- Holds the mains inlet at the back of a plastic instrument case, and is the case's main earthing point under IEC 61010-1.
- Datum: the inlet's centre.
- Inlet: body 28 × 58, flange in front, two M3 countersunk screws 40 apart on the horizontal centreline.
- The case is in two halves, joined 2 below the datum, and the plate is caught between them. Its pocket runs from 40 below to 48 above, 60 wide at the joint and 58.3 at the top. It is 1.2 deep at its tightest.
- The window in front of the plate is 53 wide at the joint, from 36 below to 38 above.
- Earth wires have M4 ring tags: the mains earth needs a terminal to itself, and four bonding wires share another.
- Plugs are pushed in and pulled out by hand; the switch takes 5 N.
- Indoors, 5 to 40 °C. 2,000 a year.

Earthing asks for metal here, and the pocket's 1.2 depth asks for thin sheet. Galvanised steel 1 thick fits with 0.2 to spare, and its zinc conducts, so a ring tag makes contact without scraping.

The plate is 56.4 × 86.2. That drops into the lower half of the case and laps the window on every side, so the closed case holds it without screws.

The opening is 28.4 × 58.4, or 0.2 clear all round the inlet's body. An M3 thread would get only two turns in 1 mm, so the two holes beside the opening are 4.2 across, for clinch nuts. Two more, 4 across, take clinched M4 studs, one for each earth terminal. They sit 21 either side of the centreline and 26 up, where a 9 mm washer clears the inlet's body by 2.5.

All of it is flat, so a laser cuts it with no tool to buy. Tumbling takes off the burrs.

CAD program (CadQuery, mm):

```python
"""Inlet plate."""

import cadquery as cq

INLET_PITCH = 40
STUD = 4
CLINCH = 4.2
INLET_STUDS = [(-21, 26), (21, 26)]
INLET_PLATE = (56.4, -39.3, 46.9)
INLET_CUTOUT = (28.4, 58.4)

width, low, high = INLET_PLATE

cutout = cq.Workplane("XY").rect(*INLET_CUTOUT).extrude(-1).edges("|Z").fillet(1)

result = (
    cq.Workplane("XY")
    .center(0, (low + high) / 2)
    .rect(width, high - low)
    .extrude(-1)
    .edges("|Z")
    .fillet(2)
    .cut(cutout)
    .faces(">Z")
    .workplane(origin=(0, 0, 0))
    .pushPoints(INLET_STUDS)
    .hole(STUD)
    .faces(">Z")
    .workplane(origin=(0, 0, 0))
    .pushPoints([(s * INLET_PITCH / 2, 0) for s in (-1, 1)])
    .hole(CLINCH)
)
```
